- Joins a crash sled's brake keel to its welded frame.
- The keel is a hard steel blade, 30 thick and 3,470 long, that hangs in the track's centre plane between brake pads. The pads stand 2 mm off, so it must hang straight. It wears and must be replaceable.
- Datum: the frame's underside, z = 0; the keel's near side face, x = 0.
- The keel's top edge is at z = −10. The frame's bottom plate, 15 thick, lies above and can be welded to.
- Load: up to 4.33 MN along the keel, in shocks, when an emergency stop shuts the brakes on the moving sled (8 pads x 1.546 MN x friction 0.35).
- The hall floor is at z = −100 and the sled runs over it.
- Four a year.

Welding pulls a frame out of line by more than the 2 mm that the pads allow. So the cheek is welded on first, and its face is ground only when the frame has been straightened. The keel then bolts to a true face and can be changed.

It is S355 flat bar, 40 by 80, sawn to the keel's 3,470; 0.5 mm is ground away. The 80 of height leaves 20 above the floor.

Screws alone would slip under shocks of 4.33 MN, so eleven 30 mm dowels take the load, 394 kN each. They press on the cheek with 332 MPa (394 kN / (30 x 39.5)), just under the 345 MPa at which S355 of this thickness yields. Their holes are reamed through keel and cheek together, so that all eleven share.

Twenty-three M20 threads, 140 apart, hold the keel against the face. The dowels stand midway between screws, in the same row at z = −48.

CAD program (build123d, mm):

```python
"""Tapped keel cheek."""

from functools import cache
from build123d import *

X = Vector(1, 0, 0)
FLOOR = 400  # hall floor above the foundation
DECK_L = 3500
DECK_T = 25
DECK_TOP = FLOOR + 440
FRAME_TOP, FRAME_H, BOTTOM_T = DECK_TOP - DECK_T, 300, 15
FRAME_Z = FRAME_TOP - FRAME_H
BELLY = FRAME_Z - BOTTOM_T
KEEL_FRONT = 30
KEEL_CHEEK, CHEEK_SKIN, KEEL_BOLT_Z, KEEL_BOLT_Y = dict(w=40, h=80), 0.5, 452, range(195, 3300, 140)
KEEL_DOWEL, KEEL_DOWEL_Y = 30, range(265, 3100, 280)  # 11 of them take the brakes' full drag, 394 kN each
KEEL_L = DECK_L - KEEL_FRONT
S355 = "structural steel S355"
YELLOW = "#d8900f paint"
PIECES, MAKERS = {}, {}


def made(name, material, finish, **more):
    """Lists a piece that the shop makes."""
    return listed(name, {"folder": name.lower().replace(" ", "_"), "material": material, "finish": finish, **more})


def listed(name, entry):
    def enter(maker):
        PIECES[name], MAKERS[name] = entry, cache(maker)
        return MAKERS[name]

    return enter


UPRIGHT = (Align.CENTER, Align.CENTER, Align.MIN)


def slab(xs, ys, zs, mode=Mode.ADD):
    """A block between two values on each axis."""
    with Locations((min(xs), min(ys), min(zs))):
        Box(*(abs(b - a) for a, b in (xs, ys, zs)), align=Align.MIN, mode=mode)


def boss(points, way, d, length, mode=Mode.ADD):
    with Locations(*[Plane(p, z_dir=way).location for p in points]):
        Cylinder(d / 2, length, align=UPRIGHT, mode=mode)


def drill(points, way, d, depth):
    boss(points, way, d, depth, Mode.SUBTRACT)


@made("Tapped keel cheek", S355, YELLOW)
def make_tapped_keel_cheek():
    """Its face, x = 0, is ground once the frame is welded and straightened; the keel is bolted to it, and both are reamed together."""
    with BuildPart() as cheek:
        slab((CHEEK_SKIN - KEEL_CHEEK["w"], 0), (0, KEEL_L), (-KEEL_CHEEK["h"], 0))
        for d, row in ((20, KEEL_BOLT_Y), (KEEL_DOWEL, KEEL_DOWEL_Y)):
            drill([(0, y, KEEL_BOLT_Z - BELLY) for y in row], -X, d, KEEL_CHEEK["w"])
    return cheek.part


result = make_tapped_keel_cheek()
```
